Datum for this one is the rear face of a 6206 bearing in a servo motor's end shield, rearward positive. The retainer has to clamp the bearing's outer ring, 62 across, and also carry the speed sensor's stator.

The bearing's 62 bore runs on to 1.7, where the shield's boss ends in a flat face with four M5 threads on radius 37, on the axes. A lock nut, 45 across and 9 long, turns with the shaft right behind the bearing. The sensor's carrier sits at 8: it has a 54 bore to centre on and an 88 flange, held by four M4 screws on radius 39.5 at 45°. It is turned by hand on its seat to trim it, so that seat must be clear. Posts around leave a 90 circle free. The shaft pushes rearward with 260 N. 3,000 a year.

It is a flat ring with a register on each side, so it is turned from hollow bar in free-cutting steel, which also gives the M4 threads a good hold in 6 mm. Zinc keeps rust off.

The nose is 2 mm long and the bearing's bore runs on for only 1.7. The flange therefore stands 0.3 off the boss, and the M5 screws pull on the bearing and not on the boss. The nose is 61.96 mm outside, which centres it in the bore, and 55 inside, so it touches the outer ring alone. Further back the bore narrows to 48, which clears the turning nut by 1.5 a side.

The sensor's carrier centres on a 53.96 mm register, 2 high. The M5 screws are countersunk because the carrier's flange covers them and has to slide over them. The outside is 88 mm, the same as that flange.

CAD program (build123d, mm):

```python
"""Bearing retainer. z points rearward; z = 0 is the flange's front face, 2 behind the bearing's rear face."""

from build123d import *

LEAD = 0.5  # lead-in chamfer
CLEAR = {2.5: 2.9, 3: 3.4, 4: 4.5, 5: 5.5, 6: 6.6, 8: 9}
REAR_BEARING = (30, 62, 16)
SHOULDER_R = 27.5
REAR_SEAT_R = REAR_BEARING[1] / 2
RETAINER_NOSE = 2
RETAINER_SCREW_R = 37
RETAINER_R = 44
RETAINER_T = 6
CARRIER_BORE_R = 27
CARRIER_SCREW_R = 39.5
COUNTERSINK_D = 11.2
RETAINER_TOP = [(23, RETAINER_T + 2), (CARRIER_BORE_R - LEAD, RETAINER_T + 2), (CARRIER_BORE_R - 0.02, RETAINER_T + 2 - LEAD),
                (CARRIER_BORE_R - 0.02, RETAINER_T), (RETAINER_R - LEAD, RETAINER_T), (RETAINER_R, RETAINER_T - LEAD), (RETAINER_R, 0)]
RETAINER_UNDER = [(SHOULDER_R - 1, -RETAINER_NOSE), (REAR_SEAT_R - LEAD, -RETAINER_NOSE), (REAR_SEAT_R - 0.02, LEAD - RETAINER_NOSE),
                  (REAR_SEAT_R - 0.02, 0), (RETAINER_R + 1, 0)]
RETAINER_IN = [(SHOULDER_R, -RETAINER_NOSE), (SHOULDER_R, 0), (24, 0), (24, RETAINER_T + 2)]


def outline(corners, plane=Plane.XY):
    """A face through corners; a third number rounds that corner."""
    with BuildSketch(plane) as face:
        with BuildLine():
            FilletPolyline(*[c[:2] for c in corners], radius=[c[2] if len(c) > 2 else 0 for c in corners], close=True)
        make_face()
    return face.sketch


def section(corners):
    return outline(corners, Plane.XZ)


with BuildPart() as retainer:
    revolve(section([*RETAINER_TOP[1:], *RETAINER_UNDER[-2:0:-1], *RETAINER_IN]), Axis.Z)
    with Locations((0, 0, RETAINER_T)):
        with PolarLocations(RETAINER_SCREW_R, 4):
            CounterSinkHole(CLEAR[5] / 2, COUNTERSINK_D / 2 + 0.1, counter_sink_angle=90)
        with PolarLocations(CARRIER_SCREW_R, 4, 45):
            Hole(4 / 2)

result = retainer.part
```
